On the right arm of a drone's camera gimbal, the tilt motor's screws and lead lie open on a flat face, and this part covers them and completes the gimbal's round outline. From the middle of the camera ball, y to the right, x aft and z up, the face is at y = 32, and the outline is a sphere of 47 mm radius up to z = 8, then a cone to 40 mm at z = 36. The cover ends at a line that crosses x = 0 at z = 21 and falls 11° aft. Four 6 mm posts end at y = 35.5 and take 2.2 mm tapping screws with 4.2 mm heads, at (x, z) = (13, 7), (-11, -17), (21, -15) and (-20, 14). A 2 mm lead runs down at x = 0, y = 36.6. Airflow pushes with about 1 N, in rain and dust. 100 a year.

With 1 N of load this is a shell, and what matters is that it is light, smooth and clear of the lead. I sinter it in PA12: it is a rounded shell with bosses inside, and 100 a year don't justify a mould.

The outside follows the sphere and the cone, and the inside is a sphere of 45.4 mm. The wall is therefore 1.6 mm, thicker toward the top, and the room behind it is free for the screw heads and the lead. The upper edge keeps 0.3 mm from the arm's sloping shoulder.

Four bosses of 7.4 mm reach in to the posts. Each has 1.2 mm of material under the screw's head, a 2.6 mm hole and a 4.8 mm bore that sinks the head below the surface. Where a post stands inside the shell's edge, a 6.6 mm bore clears it by 0.3 mm.

CAD program (CadQuery, mm):

```python
"""Yoke cap right."""

import math
import cadquery as cq

CLEAR = {2: 2.4, 2.2: 2.6, 2.5: 2.9, 3: 3.4, 4: 4.5, 5: 5.5, 6: 6.6}  # clearance holes by screw size
BALL_R = 47
CHEEK = (29, 32)
HEAD_R = 40
HEAD_TOP = 57
CAP_TOP, CAP_SLOPE, CAP_SEAT = 21, 11, 35.5
CAP_SCREWS = [(13, 7), (-11, -17), (21, -15), (-20, 14)]


def along_span(points, d, y0, y1):
    return cq.Workplane("XZ", origin=(0, y0, 0)).pushPoints(points).circle(d / 2).extrude(y0 - y1)


def yoke_body():
    shoulder = 20

    def waist(angle):
        a = math.radians(angle)
        return (BALL_R * math.cos(a), BALL_R * math.sin(a))

    return (
        cq.Workplane("XZ")
        .moveTo(0, -BALL_R)
        .threePointArc(waist(shoulder / 4 - 45), waist(shoulder / 2))
        .lineTo(HEAD_R, 36)
        .lineTo(HEAD_R, HEAD_TOP)
        .lineTo(0, HEAD_TOP)
        .close()
        .revolve(360, (0, 0), (0, 1))
    )


def cap_room(side, gap=0.0):
    """All that a side cap takes of the yoke's body."""
    y0, y1 = sorted((side * CHEEK[1], side * 60))
    return (
        cq.Workplane("XY")
        .box(160, y1 - y0, 100, centered=(True, False, False))
        .translate((0, y0, -100))
        .rotate((0, 0, 0), (0, 1, 0), CAP_SLOPE)
        .translate((0, 0, CAP_TOP - gap))
    )


def make_yoke_cap_right():
    bosses = along_span(CAP_SCREWS, 7.4, CAP_SEAT, BALL_R).intersect(
        cq.Workplane("XY").sphere(BALL_R - 0.5)
    )
    return (
        yoke_body()
        .intersect(cap_room(1, 0.3))
        .cut(cq.Workplane("XY").sphere(BALL_R - 1.6))
        .union(bosses)
        .cut(along_span(CAP_SCREWS, 6.6, CHEEK[1] - 1, CAP_SEAT))
        .cut(along_span(CAP_SCREWS, CLEAR[2.2], CAP_SEAT, BALL_R))
        .cut(along_span(CAP_SCREWS, 4.8, CAP_SEAT + 1.2, BALL_R))
    )


result = make_yoke_cap_right()
```
